Inside a gripper, one block moving down a central axis has to pull two jaws together, and push them apart on its way up. Datum: jaws' sliding face on the axis, block raised, mm.
- Jaws: T-slots leaning outward going down, 30° from vertical. Square to the slant from a point at z 17.5: lips from 5.3 to 8.96, 8.6 apart; cavity to 12.54, 16.6 wide. The slots reach z −10.
- Travel: 17.3 down, ending on the floor of a slot 62 x 17 at z −16.8. A 32 H7 guide bore runs through the slot on the axis, from z 0 to −42.5.
- Roof: z 18.
- Lead nut, from below: spigot 15.96 x 13, flange 31; M3 screws from above at (±6, ±11), which also clamp magnet carriers from y ±8.2 outward.
- Screw: 10 diameter, tip at z −8, up to 1.8 higher under load.
- Thrust: 1380 N.
- Greased, 400 a year.

The block both guides itself and drives the jaws, so I join a round shank to a flat head with two slanted T-ribs. The material is 16MnCr5: milled soft, case-hardened, then ground on shank, ramps and hooks.

The head is 17 mm high and 16 mm wide, with an 8 mm neck and flanges 3.5 mm thick. The worst place is fully down, where only about 9.4 mm of rib is still in the jaws. Each side then carries 1180 N square to the ramp: 17 N/mm² on the hooks and about 66 N/mm² in flange bending.

At its foot the head is 48.5 mm wide, wider than the bore, so it lands on the slot's floor as a solid stop. The shank is 31.92 mm in diameter and 21 mm long. An 11 mm bore, 33 mm deep from below, clears the risen screw tip by 1.4 mm. The ribs taper over their top 2 mm so the jaws slide on easily.

CAD program (build123d, mm):

```python
"""Wedge. Origin in the middle of the top face, 17.5 above the jaws' sliding face when raised; two T-ribs on a round shank"""

import math
from build123d import *

GUIDE_D = 32  # H7 bore for the wedge
LEAD_IN = 0.5
WEDGE_ANGLE = 30
CORE, HOOK, RAMP = 5, 9, 12.5  # square to the ramp from the origin: the groove's inner wall, the hook, the ramp
HEAD_H, HEAD_W, NECK_W, RIB_TAPER_L = 17, 16, 8, 2
SHANK_L, SHANK_PLAY = 21, 0.08
TIP_ROOM_D, TIP_ROOM_DEPTH = 11, 33
NUT_D = 16
NUT_L = 13
NUT_SCREWS = [(x, y) for x in (-6, 6) for y in (-11, 11)]
THREADS = {3: (0.5, 2.5, 3.4, 2.5), 5: (0.8, 4.2, 5.5, 4), 6: (1, 5, 6.6, 5), 8: (1.25, 6.8, 9, 6)}
DOWN = (Align.CENTER, Align.CENTER, Align.MAX)


def tan(degrees):
    return math.tan(math.radians(degrees))


def turned(*points):
    """A solid of revolution about z through (radius, z) points."""
    with BuildPart() as solid:
        with BuildSketch(Plane.XZ):
            with BuildLine():
                Polyline(*points, close=True)
            make_face()
        revolve(axis=Axis.Z)
    return solid.part


def bore(d, depth, lead=LEAD_IN, point=False):
    """A bore that runs down from z = 0, with its lead-in; a reamed one ends in the drill's point."""
    return turned((0, 0), (d / 2 + lead, 0), (d / 2, -lead), (d / 2, -depth), (0, -depth - point * d / 2 * tan(20)))


def ramp_x(distance, drop):
    """x of the slanted face at this distance from the wedge's origin, so far under the wedge's top."""
    return distance / math.cos(math.radians(WEDGE_ANGLE)) + drop * tan(WEDGE_ANGLE)


def wedge_head():
    """From the front; the ribs' tips taper to lead them into the jaws."""
    half = [(ramp_x(RAMP, HEAD_H), -HEAD_H), (ramp_x(RAMP, RIB_TAPER_L), -RIB_TAPER_L), (ramp_x(RAMP - LEAD_IN, 0), 0)]
    with BuildSketch() as sketch:
        Polygon(*half, *[(-x, z) for x, z in half[::-1]], align=None)
    return sketch.sketch


def rib_groove():
    """Behind the right rib, drawn on past both ends of the head."""
    top, bottom = -2 * RIB_TAPER_L, 2 * HEAD_H
    corners = [(CORE, top), (CORE, bottom), (HOOK, bottom), (HOOK, RIB_TAPER_L), (HOOK + 3 * LEAD_IN, top)]
    with BuildSketch() as sketch:
        Polygon(*[(ramp_x(distance, drop), -drop) for distance, drop in corners], align=None)
    return sketch.sketch


shank_r = (GUIDE_D - SHANK_PLAY) / 2
base = Plane((0, 0, -HEAD_H - SHANK_L), (1, 0, 0), (0, 0, -1))
with BuildPart() as wedge:
    with BuildSketch(Plane.XZ):
        add(wedge_head())
    extrude(amount=HEAD_W / 2, both=True)
    for way in (-1, 1):
        with BuildSketch(Plane.XZ.offset(way * NECK_W / 2)):
            add(rib_groove())
            mirror(about=Plane.YZ)
        extrude(amount=way * HEAD_W, mode=Mode.SUBTRACT)
    with Locations((0, 0, -HEAD_H)):
        Cylinder(shank_r, SHANK_L, align=DOWN)
    chamfer(wedge.edges().group_by(Axis.Z)[0], LEAD_IN)
    with Locations(base):
        add(bore(NUT_D, NUT_L + 1), mode=Mode.SUBTRACT)
        add(bore(TIP_ROOM_D, TIP_ROOM_DEPTH, point=True), mode=Mode.SUBTRACT)
        with Locations(*NUT_SCREWS):
            Hole(THREADS[3][2] / 2, SHANK_L)

result = wedge.part
```
